- A 620 kg battery rolls in and out of a tractor on five rollers. This part carries one roller and stands still while it turns.
- Datum: the middle of the roller.
- The roller is 276 long, with a 20 x 42 x 12 ball bearing flush in each end.
- Two upright rails, 8 thick, have inner faces 141 from the middle. Each has a slot 15.4 wide, open at the top, with a round bottom.
- The roller must lift out by hand, with no tools.
- Worst load: the whole battery on one roller as it tips over the edge, 6.1 kN.
- Walls stand 165 from the middle.
- Needed: 1,000 a year.

Each end carries half of 6.1 kN, from the bearing's middle at 132 to the rail's at 145. That bends the axle with 3.05 kN × 13 = 40 N·m: 50 MPa at the 20 mm seat, which S235 takes easily.

So it starts as 25 mm bright bar, and only the ends are turned. The bar's own surface stays as the middle 252 mm, and its shoulders stop the bearings at 126 from the middle. The seats are 20.01, a light press fit. The 15 mm ends drop into the slots with 0.4 of play, and the shoulders beside them leave 0.5 to each rail, so the axle can't wander. At 302 overall it stands 2 mm out of each rail.

Nothing fastens it: the battery's weight holds it down. Zinc plating, masked where fits matter, keeps off rust.

The part in CadQuery (millimetres):

```python
"""Roller axle."""

import cadquery as cq

BAY_FRONT_Y, BAY_REAR_Y = 498, 828
RAIL_T, RAIL_INSET = 8, 16
RAIL_GAP = BAY_REAR_Y - BAY_FRONT_Y - 2 * (RAIL_INSET + RAIL_T)
B6004 = (20, 42, 12)
ROLLER_LENGTH = RAIL_GAP - 6

body = cq.Workplane("XY").cylinder(ROLLER_LENGTH - 2 * B6004[2], 12.5).edges("%CIRCLE").chamfer(0.5)
seats = cq.Workplane("XY").cylinder(RAIL_GAP - 1, B6004[0] / 2 + 0.005).edges("%CIRCLE").chamfer(0.5)
ends = cq.Workplane("XY").cylinder(RAIL_GAP + 2 * (RAIL_T + 2), 7.5).edges("%CIRCLE").chamfer(0.8)

result = body.union(seats).union(ends)
```
